At the back of the cutting carriage a vertical post holds the supply hoses off the floor. It needs a foot that joins it to the steel side plate.

Datum: the post's axis at its lower end. The post is 22 mm steel plus a powder coat. The plate's outer face is vertical, 16 mm to the side. The plate ends 17 mm ahead of the axis; further forward it has two M6 threads, 8 mm deep, at 36 mm ahead and 18 up, and at 42 mm ahead and 6 up. Stay within 8 mm below the datum, because the track is near.

The hoses can pull with 50 N in the direction of travel, up to 229 mm above the datum; at more force the wheels slip. The post must come out with one tool for transport, and water must not stand round it. 400 a year.

I mill the foot from a 32 x 72 x 30 mm block of 6061 and anodise it. It is a plain prism, so at 400 a year bar stock is simpler than a casting.

The post stands in a 22.2 mm bore, 26 mm deep, with room for its coat. An 18 mm hole through the 4 mm floor leaves a 2 mm ledge for the post to stand on. From the bore a 2 mm slit runs to the rear end. It cuts through the floor too and so drains the gap round the post, which itself covers the hole. One M5 screw across it clamps the post and is the only one to loosen.

Two M6 x 30 screws, sunk 9.5 mm, hold the foot and reach 7.5 mm into the plate. The pull turns the foot about them with 50 × 217 = 10.9 N m. They are 13.4 mm apart, so each takes about 810 N sideways, which M6 carries. The post's axis lies in the middle of the thickness, with 4.9 mm of wall on each side.

The part in OpenSCAD (millimetres):

```openscad
// Post foot. The datum, the post's axis at its lower end, is at (-101, 387, 20); x points to the plate, y to the rear, z up.

$fn = 96;

M5 = 5;
M5_CLEAR = 5.5;
M6_CLEAR = 6.6;
M6_COUNTERBORE = 11;
WIDTH = 170;
SLIT = 2;
POST_AT = [-101, 387];
POST_Z = 20;
POST_BORE = 25.4 * 7 / 8;  // leaves room for the post's powder coat
FOOT_Y = [336, 408];
FOOT_Z = [16, 46];
POST_SCREW = [402, 32];
FOOT_SCREWS = [[345, 26], [351, 38]];
FOOT_DRAIN = 18;
FOOT_X = 2 * POST_AT[0] + WIDTH / 2;
FOOT_SUNK = 9.5;
FOOT_END = -WIDTH / 2;
FOOT_R = 2;
eps = 0.01;

// A hole along x, from x0 to x1, at (y, z)
module hole_x(d, x0, x1, at) {
    translate([x0, at[0], at[1]])
        rotate([0, 90, 0])
            cylinder(d = d, h = x1 - x0);
}

// A hole along z, from z0 to z1, on the post's axis
module post_hole(d, z0, z1) {
    translate([POST_AT[0], POST_AT[1], z0])
        cylinder(d = d, h = z1 - z0);
}

module block() {
    translate([FOOT_X, 0, 0])
        rotate([90, 0, 90])
            linear_extrude(height = FOOT_END - FOOT_X)
                offset(r = FOOT_R)
                    offset(delta = -FOOT_R)
                        translate([FOOT_Y[0], FOOT_Z[0]])
                            square([FOOT_Y[1] - FOOT_Y[0], FOOT_Z[1] - FOOT_Z[0]]);
}

difference() {
    block();

    post_hole(POST_BORE, POST_Z, FOOT_Z[1] + eps);

    for (at = FOOT_SCREWS) {
        hole_x(M6_CLEAR, FOOT_X - eps, FOOT_END + eps, at);
        hole_x(M6_COUNTERBORE, FOOT_X - eps, FOOT_X + FOOT_SUNK, at);
    }

    post_hole(FOOT_DRAIN, FOOT_Z[0] - eps, POST_Z + eps);

    // clamping slit, from the post's axis to the rear
    translate([POST_AT[0] - SLIT / 2, POST_AT[1], FOOT_Z[0] - eps])
        cube([SLIT, FOOT_Y[1] - POST_AT[1] + eps, FOOT_Z[1] - FOOT_Z[0] + 2 * eps]);

    // clamping screw: clear up to the slit, tapped beyond it
    hole_x(M5_CLEAR, FOOT_X - eps, POST_AT[0], POST_SCREW);
    hole_x(M5, POST_AT[0] - eps, FOOT_END + eps, POST_SCREW);
}
```
